- Turns a drawbar's 28 kN pull into the grip of two opposed chuck jaws. It slides back 25 mm from the open position, for which depths behind the chuck's face are given.
- Bore: 120 mm, narrowing to 110 mm ahead of a stop shoulder at 24. The cover's back is at 5, the spindle plate at 84 with a bore of 70 to 110 mm.
- Each jaw's hook: 39 mm wide, 12.92 mm thick, on a 17 mm neck with 3 mm root radii. Its outer face slopes 10°, farther out behind, through radius 31 at depth 6. The jaw's shoulder is 16 mm outside that face. Load: 54 kN.
- Draw screw: head 31 x 20 mm, seated at 36; shank 23.7 mm; retaining nut, 42 mm across, at 80.3.
- Detent: a 5 mm ball at 69, with spring and M6 x 6 set screw, radially.
- Greased; one million strokes; 500 a year.

Sliding under 54 kN a side a million times calls for a hard skin on a tough core: 20MnCr5, turned, milled, case-hardened to 58 HRC and ground.

The guide is 119.985 mm across, because its play goes straight into the jaws' centring. Overall the wedge part is 53 mm long: it starts 1 mm behind the cover and just reaches the plate after 25 mm. Its 109 mm nose enters the narrower bore, and the step behind it meets the stop.

Two T-grooves, 42 x 13 mm, slope at 10° and leave 0.08 mm of play round the hook's thickness. Their sides are drilled round at 13.5 mm, since sharp corners would start cracks at the lips' roots. The lips are 15 mm thick, within the 16 mm available.

A 60 mm boss passes the plate's bore and holds the detent. The draw screw's head sits in a 32 x 30 mm pocket, reachable from the front.

The part in OpenSCAD (millimetres):

```openscad
// Wedge plunger. The origin is on the axis at its front, 6 mm behind the chuck's face when open, and z runs forward.
// Only STOP_Z, RECESS_Z and PLUNGER_Z are measured from the chuck's face.

$fn = 192;

eps = 0.01;
CHAMFER = 1;
FILLET = 0.8;
GAP = 0.5;
BORE_PLAY = 0.015;
BODY_L = 89;
RECESS_DEPTH = 5;
BORE_D = 120;
FRONT_BORE_D = 110;
STOP_Z = -24;  // the shoulder between the bores takes the cylinder's push
RECESS_Z = RECESS_DEPTH - BODY_L;
STROKE = 25;  // the stroke of a 10 in chuck's cylinder gives 8.8 on the diameter
WEDGE_ANGLE = 10;
PLUNGER_Z = -6;  // the plunger's front when open
WEDGE_R = 31;  // the inner face of its lips there
GROOVE_W = 42;
GROOVE_H = 13;
LIP_T = 15;
NECK_W = 17;
NECK_R = 3;
THROAT_W = NECK_W + 2 * NECK_R + GAP;
CORNER_D = GROOVE_H + GAP;  // the grooves' sides are drilled round, against cracks at the roots of the lips
GROOVE_CORNERS = [for (s = [1, -1]) [-GROOVE_H / 2, s * GROOVE_W / 2]];
PLUNGER_L = PLUNGER_Z - STROKE - RECESS_Z;  // pulled right back, it lands on the spindle plate (bore 70 to 110)
NOSE_D = FRONT_BORE_D - 2 * GAP;
NOSE_L = PLUNGER_Z - STOP_Z;
BOSS_D = 60;
BOSS_END = -74;
POCKET_D = 32;
POCKET_DEPTH = 30;
SHANK_BORE = 24;
DETENT_Z = -63;
DETENT_HOLE = 5.1;
DETENT_M = 6;
DETENT_TAP_DEPTH = 9;

function arc(centre, r, from, to, steps = 12) =
    [for (i = [0:steps])
        let (a = from + (to - from) * i / steps)
        centre + r * [cos(a), sin(a)]];

// Turned outline, with chamfered corners and filleted roots
module body() {
    guide = (BORE_D - BORE_PLAY) / 2;
    nose = NOSE_D / 2;
    boss = BOSS_D / 2;
    rotate_extrude()
        polygon(concat(
            [[0, 0], [0, BOSS_END],
             [boss - CHAMFER, BOSS_END], [boss, BOSS_END + CHAMFER]],
            arc([boss + FILLET, -PLUNGER_L - FILLET], FILLET, 180, 90),
            [[guide - CHAMFER, -PLUNGER_L], [guide, -PLUNGER_L + CHAMFER],
             [guide, -NOSE_L - CHAMFER], [guide - CHAMFER, -NOSE_L]],
            arc([nose + FILLET, -NOSE_L + FILLET], FILLET, 270, 180),
            [[nose, -CHAMFER], [nose - CHAMFER, 0]]
        ));
}

// Through bore and pocket for the draw screw
module screw_bore() {
    shank = SHANK_BORE / 2;
    rotate_extrude()
        polygon([
            [0, eps], [POCKET_D / 2, eps], [POCKET_D / 2, -POCKET_DEPTH],
            [shank + CHAMFER, -POCKET_DEPTH],  // clears the fillet under the screw's head
            [shank, -POCKET_DEPTH - CHAMFER],
            [shank, BOSS_END - eps], [0, BOSS_END - eps]
        ]);
}

// T-groove and the flat over its lips: x outward from the lips' inner face, z forward along the slope
module wedge_groove() {
    translate([WEDGE_R, 0, 0])
        rotate([0, -WEDGE_ANGLE, 0])
            linear_extrude(height = 2 * BORE_D, center = true) {
                translate([-GROOVE_H, -GROOVE_W / 2])
                    square([GROOVE_H, GROOVE_W]);
                translate([-GROOVE_H / 2, -THROAT_W / 2])
                    square([GROOVE_H / 2 + LIP_T + eps, THROAT_W]);
                translate([LIP_T, -BORE_D / 2])
                    square([BORE_D / 2, BORE_D]);
                for (corner = GROOVE_CORNERS)
                    translate(corner)
                        circle(d = CORNER_D);
            }
}

// Tapped hole from the boss's side into the bore
module detent_hole() {
    translate([0, BOSS_D / 2 + eps, DETENT_Z])
        rotate([90, 0, 0]) {
            cylinder(d = DETENT_HOLE, h = BOSS_D / 2 + eps);
            cylinder(d = DETENT_M, h = DETENT_TAP_DEPTH + eps);
        }
}

difference() {
    body();
    screw_bore();
    for (side = [0, 180])
        rotate([0, 0, side])
            wedge_groove();
    detent_hole();
}
```
